A sprung contact bar at each end of a rail transfer car slides in when it touches someone. Two rods carry each bar. Design the rod; we need 48 a year.

Datum is the fixed bracket's outer face. Behind it sit two linear ball bushes for a 20 mm shaft, in a boss that ends at 180 behind. There a collar 12 thick, held by an M8 screw, stops the rod against the boss. At rest the front of the bar lies 378 ahead. The stroke is 240 inward.

The bar is 3 mm sheet with a round hole of 13.5 for one rod and a slot for the other, 13.5 wide and 56 long, which runs along the bar. A washer of 24, held by an M8 screw, keeps it on. The rods of a bar are 1760 apart, and one end may go fully in while the other stays out; nothing may jam. Dust and grit get everywhere.

Ball bushes run only on a hard, ground surface, so the rod is bought shaft of 20 mm, hardened and ground to h6. I cut it to 558, which is 378 + 180, and leave the running surface alone. Only the ends are turned.

The front end has a spigot of 12, 6 long. With 3 mm of bar on it, 3 mm of play remain. If one end goes in alone, the bar tilts by 240 in 1760. Between the washer's edge at 12 and the shoulder's at 9 from the axis, that takes (12 + 9) x 0.136 = 2.9 mm. Along the tilted bar the rods lie √(1760² + 240²) = 1776 apart, 16 more than at rest. The slot takes that up, since it gives the spigot (56 - 12) / 2 = 22 mm each way. So the bar can tilt without bending the rod or jamming its bushes.

Both ends are drilled and tapped M8, 20 deep, for the screws of washer and collar. Chamfers of 1 mm protect the bushes' seals on the way in.

CAD program (CadQuery, mm):

```python
"""Bumper rod. Ground shaft, h6. The bar floats on its spigot, so that a push at one end does not jam it.
z runs toward the bar from the rod's collar end, which at rest lies 180 behind the bracket's outer face."""

import cadquery as cq

LENGTH = 4000
SKIRT_INSET = 10
SKIRT_X = LENGTH / 2 - SKIRT_INSET
BRACKET_T = 12
ARM_L = 138
BUMPER_T = 3
BUMPER_LEAD, BUFFER_STROKE = 190, 50
ROD_D = 20
ROD_TAP = 20
SPIGOT_D = 12
BAR_FLOAT = 3
BOSS_L = 180
BRACKET_FACE = SKIRT_X + BRACKET_T
ARM_X = BRACKET_FACE + ARM_L
STROKE = BUMPER_LEAD + BUFFER_STROKE
BUMPER_X = ARM_X + STROKE
ROD_L = BUMPER_X - BRACKET_FACE + BOSS_L


def half_section(points):
    """The section of a round piece about z, from (diameter, z) corners."""
    return cq.Workplane("XZ").polyline([(d / 2, z) for d, z in points]).close()


ROD_SHOULDER = ROD_L - BUMPER_T - BAR_FLOAT
ROD_PROFILE = [(ROD_D - 2, 0), (ROD_D, 1), (ROD_D, ROD_SHOULDER - 1), (ROD_D - 2, ROD_SHOULDER), (SPIGOT_D, ROD_SHOULDER), (SPIGOT_D, ROD_L)]

rod = half_section([(0, 0), *ROD_PROFILE, (0, ROD_L)]).revolve(360, (0, 0), (0, 1))
for end in ("<Z", ">Z"):
    rod = rod.faces(end).workplane().hole(8, ROD_TAP)
    rod = rod.faces(end).workplane().hole(6.8, ROD_TAP + 5)

result = rod
```
